Needed: 600,000 a year of a closure for the underside of a toy quadcopter's motor housing. It also holds a rubber foot. Datum: motor axis, z from the floor, x toward the craft's middle, millimetres.

- Housing: base at z 17.5, outer radius 5.3, bore radius 4.4.
- Two catch loops at ±60°, inner radius 6.65, top edge z 19.2, 52° wide.
- Screw pilot at x -7.5, up to z 21.6, for a 1.4 × 5 screw from below.
- Motor: 7 across, lower end at z 9.4. Two 0.6 leads leave that end and must rise on the +x side.
- Rubber: a cushion 7.9 across, underside z 3.6, pressed 0.6 against the motor; a 4 mm foot goes on down to the floor.
- Pushing on a propeller from above may lower the motor by 0.5 at most.
- Up to 7.5 N from the ground if the foot gives way.

Two loops and one pilot settle the fastening: hooks on the loops, an ear 1.5 mm thick under the screw. PP is right for hooks that must spring. Each is 0.7 mm thick and 4.4 mm long up to its barb, and gives way by 0.35 mm to pass the loop, a strain of roughly 2 to 3 %. The wall behind them is left out so that they bend over their whole length.

The cup is injection moulded with a 0.8 mm wall. A duct on the +x side, 1.9 mm wide inside, takes both leads. The floor has a 4.1 mm hole for the foot.

Three ribs guide the motor's lower end with about 0.1 mm of play. A ledge on each stands 0.3 mm below the motor, so a propeller can be pushed on without crushing the cushion. The ribs are unevenly spaced, at ±75° and 180°, so that a rubber piece slotted to match fits one way only. Slots and hook flanks lean 3° where the mould halves shut on each other.

The model, in FreeCAD:

```python
"""Motor cup."""

import math
import FreeCAD as App
import Part
from FreeCAD import Vector

WALL = 0.75
DRAFT = 1
SLOPE = math.tan(math.radians(DRAFT))
SHUT_DRAFT = 3  # where one half of a mould shuts on the other, so slots and hooks taper by it
CLEAR_D = 1.6
MOTOR_D, MOTOR_L, MOTOR_TOP = 7, 20, 29.4
MOTOR_BOTTOM = MOTOR_TOP - MOTOR_L
POD_BASE = 17.5
POD_ROOM_R = 4.4
LOOP_ANGLES = (60, -60)
LOOP_TOP = 19.2
LUG_X = -7.5
LUG_D = 4.4
THIN_ANGLES = (120, -120)
CUP_BOTTOM, CUP_TOP_R, CUP_BOTTOM_R, CUP_EDGE_R, CUP_WALL = 2.7, 5.2, 4.8, 1.1, 0.8
CUP_FLOOR = CUP_BOTTOM + 0.9
CUP_SLOT_W, CUP_SLOT_R, CUP_SLOT_TOP = 1.6, 3.95, 8.2  # at the slot's upper end
DUCT_R, DUCT_W, DUCT_BOTTOM = 7, 3.4, 5.2
EAR_Z = 16
HOOK_R, HOOK_T, HOOK_SPAN, HOOK_ROOT, BARB, BARB_H = 6.55, 0.7, 34, 15, 0.45, 1.3
CATCH_Z = LOOP_TOP + 0.2
FOOT_D = 4
CUP_RIB_ANGLES, CUP_RIB_T = (75, -75, 180), 1  # uneven, so that the foot goes in one way only, its notch at the duct
LEDGE_R, LEDGE_Z = 2.6, MOTOR_BOTTOM - 0.3  # stops the motor while a propeller is pressed on
ORIGIN, AXIS_Z = Vector(0, 0, 0), Vector(0, 0, 1)


def turned(points, arc):
    """A profile of (radius, z) revolved about z, through an arc centred on +x."""
    corners = [Vector(r, 0, z) for r, z in points]
    face = Part.Face(Part.makePolygon(corners + corners[:1]))
    return face.revolve(ORIGIN, AXIS_Z, arc).rotated(ORIGIN, AXIS_Z, -arc / 2)


def prism(points, z0, z1, draft):
    """A counterclockwise polygon drawn from z0 to z1; it narrows by the draft on the way."""
    def outline(z, by):
        edges = [Vector(b[0] - a[0], b[1] - a[1], 0).normalize() for a, b in zip(points, points[1:] + points[:1])]
        out = [Vector(e.y, -e.x, 0) for e in edges]
        corners = [Vector(p[0], p[1], z) + (m + n) * (by / (1 + m.dot(n))) for p, m, n in zip(points, out[-1:] + out, out)]
        return Part.makePolygon(corners + corners[:1])
    return Part.makeLoft([outline(z0, 0), outline(z1, -abs(z1 - z0) * math.tan(math.radians(draft)))], True, True)


def oblong(x0, x1, y0, y1):
    return [(x0, y0), (x1, y0), (x1, y1), (x0, y1)]


def rib(x0, x1, y0, y1, root, tip, draft=DRAFT):
    """A block with these sizes at its tip, wider toward its root."""
    return prism(oblong(x0, x1, y0, y1), tip, root, -draft)


def sector(r0, r1, arc):
    """The corners of a ring's sector that is centred on +x."""
    return [(r * math.cos(math.radians(a)), r * math.sin(math.radians(a))) for r, a in ((r0, -arc / 2), (r1, -arc / 2), (r1, 0), (r1, arc / 2), (r0, arc / 2))]


def around(shape, angles):
    return [shape.rotated(ORIGIN, AXIS_Z, angle) for angle in angles]


def fin(profile, thick):
    """A rib in the plane y = 0 from its profile of (x, z); thick at its first point's height, drafted from there."""
    half = lambda z: thick / 2 - abs(z - profile[0][1]) * SLOPE
    flanks = [Part.makePolygon([Vector(x, side * half(z), z) for x, z in profile + profile[:1]]) for side in (1, -1)]
    return Part.makeLoft(flanks, True, True)


def cup_room():
    """The cup's inside with the duct for the leads."""
    top = POD_BASE + 4
    r = lambda z: CUP_BOTTOM_R + (CUP_TOP_R - CUP_BOTTOM_R) * (z - CUP_BOTTOM) / (POD_BASE - CUP_BOTTOM) - CUP_WALL
    room = Part.makeCone(r(CUP_FLOOR), r(top), top - CUP_FLOOR, Vector(0, 0, CUP_FLOOR))
    duct = rib(0, DUCT_R - WALL - 0.2, WALL - DUCT_W / 2, DUCT_W / 2 - WALL, top, DUCT_BOTTOM + WALL)
    return room.fuse(duct).removeSplitter()


def cup_slots():
    return around(rib(CUP_SLOT_R, CUP_TOP_R + 1, -CUP_SLOT_W / 2, CUP_SLOT_W / 2, CUP_BOTTOM - 1, CUP_SLOT_TOP, SHUT_DRAFT), THIN_ANGLES)


def at_hooks(profile):
    """A profile of (radius, z) turned through each hook's span. It is widest at the cup's rim, and its flanks lean in above and below."""
    plan = sector(POD_ROOM_R - 2, HOOK_R + 4, HOOK_SPAN)
    upper, lower = [prism(plan, POD_BASE, POD_BASE + way * 5, SHUT_DRAFT) for way in (1, -1)]
    span = upper.fuse(lower).removeSplitter()
    return around(span.common(turned(profile, 2 * HOOK_SPAN)).removeSplitter(), LOOP_ANGLES)


def hook_reliefs():
    """The wall is left out behind each hook, so that the hook bends over its whole length."""
    return at_hooks(oblong(POD_ROOM_R - 1, CUP_TOP_R + 0.2, HOOK_ROOT, POD_BASE + 1))


def screw_ear():
    """Ear for the screw."""
    r = (LUG_D - 0.2) / 2
    a, b = Vector(0, -r, EAR_Z), Vector(LUG_X, -r, EAR_Z)
    c, d = Vector(LUG_X, r, EAR_Z), Vector(0, r, EAR_Z)
    outline = Part.Wire([
        Part.LineSegment(a, b).toShape(),
        Part.Arc(b, Vector(LUG_X - r, 0, EAR_Z), c).toShape(),
        Part.LineSegment(c, d).toShape(),
        Part.LineSegment(d, a).toShape(),
    ])
    ear = Part.Face(outline).extrude(Vector(0, 0, POD_BASE - EAR_Z))
    return ear.cut(Part.makeCylinder(CLEAR_D / 2, POD_BASE - EAR_Z + 2, Vector(LUG_X, 0, EAR_Z - 1)))


cup = Part.makeCone(CUP_BOTTOM_R, CUP_TOP_R, POD_BASE - CUP_BOTTOM, Vector(0, 0, CUP_BOTTOM))
cup = cup.makeFillet(CUP_EDGE_R, [e for e in cup.Edges if e.BoundBox.ZMax < CUP_BOTTOM + 0.1])
cup = cup.fuse(rib(0, DUCT_R - 0.2, -DUCT_W / 2, DUCT_W / 2, POD_BASE, DUCT_BOTTOM)).removeSplitter()
cup = cup.fuse(screw_ear()).removeSplitter()
inner, foot = HOOK_R - HOOK_T, POD_ROOM_R  # hooks that spring in behind the housing's loops
cup = cup.fuse(at_hooks([(foot, HOOK_ROOT - 1.6), (HOOK_R - 0.1, HOOK_ROOT - 0.5), (HOOK_R, CATCH_Z), (HOOK_R + BARB, CATCH_Z), (HOOK_R + BARB, CATCH_Z + 0.3),
                         (HOOK_R - 0.15, CATCH_Z + BARB_H), (inner, CATCH_Z + BARB_H), (inner - 0.15, HOOK_ROOT), (foot, HOOK_ROOT)])).removeSplitter()
cup = cup.cut([cup_room(), *hook_reliefs()]).removeSplitter()
# three ribs lead the motor's lower end in and steady it, each with a ledge under it
wall, guide = CUP_BOTTOM_R - 0.35, MOTOR_D / 2 + 0.12
cup = cup.fuse(around(fin([(LEDGE_R - 0.1, CUP_FLOOR), (wall, CUP_FLOOR), (wall, MOTOR_BOTTOM + 3.6), (guide, MOTOR_BOTTOM + 1.6), (guide - 0.05, LEDGE_Z), (LEDGE_R, LEDGE_Z)],
                          CUP_RIB_T + 0.2), CUP_RIB_ANGLES)).removeSplitter()
cup = cup.cut(cup_slots())
cup = cup.cut(Part.makeCylinder(FOOT_D / 2 + 0.05, 1, Vector(0, 0, CUP_FLOOR - 1)))

result = cup.removeSplitter()
Part.show(result)
```
